Each of a robot's two linear actuators hangs by its rear eye from one removable pin; that makes 400 pins a year. The eye is 20 mm wide, with a 10.2 mm bore. It sits between two steel lugs, 4 mm thick, also with 10.2 mm holes. Their outer faces are 29 mm apart, and welding may add 0.6. The actuator pulls up to 750 N and swings a few degrees.

At one of the two places a frame plate stands 35.5 mm beside the lug. The pin goes in and comes out through a 16 mm hole in that plate, and a fitter can reach the other end only from the front. It must not work loose, and must come out for service after years of damp.

The load is small for a 10 mm pin. In double shear 750 N gives 5 MPa, and bending between lug and eye about 29 MPa. So the bore sets the diameter, and stainless 304 is chosen so that the pin still comes out after years in the damp.

It is turned in one holding and parted off. A head of 14 mm, 2.5 thick, stops it on one side and passes the 16 mm hole with 1 mm all round. At the other end an 8 mm groove takes a standard E-clip, which is pushed on from the front, where the fitter can reach.

The grip between head and groove is 29.6 mm: the 29 over the lugs and the 0.6 of weld scatter. Without that allowance the clip wouldn't go on to a wide pair. A 0.8 mm chamfer leads the tip through the three holes.

The model, in build123d:

```python
"""Actuator pin. Its head bears at z = 0."""

from build123d import *

PLATE, LUG_T = 6, 4
SPINE_X = 50
BUSH_FLANGE = (20, 1)
WELD_PLAY = 0.3  # beside each welded plate that a pin passes
LINK_X = SPINE_X + PLATE + WELD_PLAY + BUSH_FLANGE[1]
ACTUATOR_CLIP = (8, 1, 16)
EYE_W = 20
ACTUATOR_PIN = 10
LUG_X = EYE_W / 2 + 0.5
YOKE_W = 60
ARM_T = 4
ARM_X = YOKE_W / 2 + 0.5


def half_section(*points):
    """Radius and height of a turned shape."""
    with BuildSketch(Plane.XZ) as section:
        Polygon(*points, align=None)
    return section.sketch


def stepped(start, *steps, bore=0):
    """Half section of diameters that follow each other; each step is a diameter and the height at which it ends."""
    points, z = [(bore / 2, start)], start
    for diameter, end in steps:
        points += [(diameter / 2, z), (diameter / 2, end)]
        z = end
    return half_section(*points, (bore / 2, z))


def rims(builder, diameter, *heights):
    """The round edges of that diameter at those heights."""
    return [e for e in builder.edges().filter_by(GeomType.CIRCLE) if abs(e.radius - diameter / 2) < 0.01 and any(abs(e.arc_center.Z - z) < 0.01 for z in heights)]


LINK_GRIP, ARM_GRIP, LUG_GRIP = (2 * (x + WELD_PLAY) for x in (LINK_X + PLATE, ARM_X + ARM_T, LUG_X + LUG_T))

groove = -LUG_GRIP - ACTUATOR_CLIP[1] - 0.05
with BuildPart() as pin:
    revolve(stepped(groove - 2.5, (ACTUATOR_PIN, groove), (ACTUATOR_CLIP[0], -LUG_GRIP), (ACTUATOR_PIN, 0), (14, 2.5)))
    chamfer(rims(pin, ACTUATOR_PIN, groove - 2.5), 0.8)

result = pin.part
```
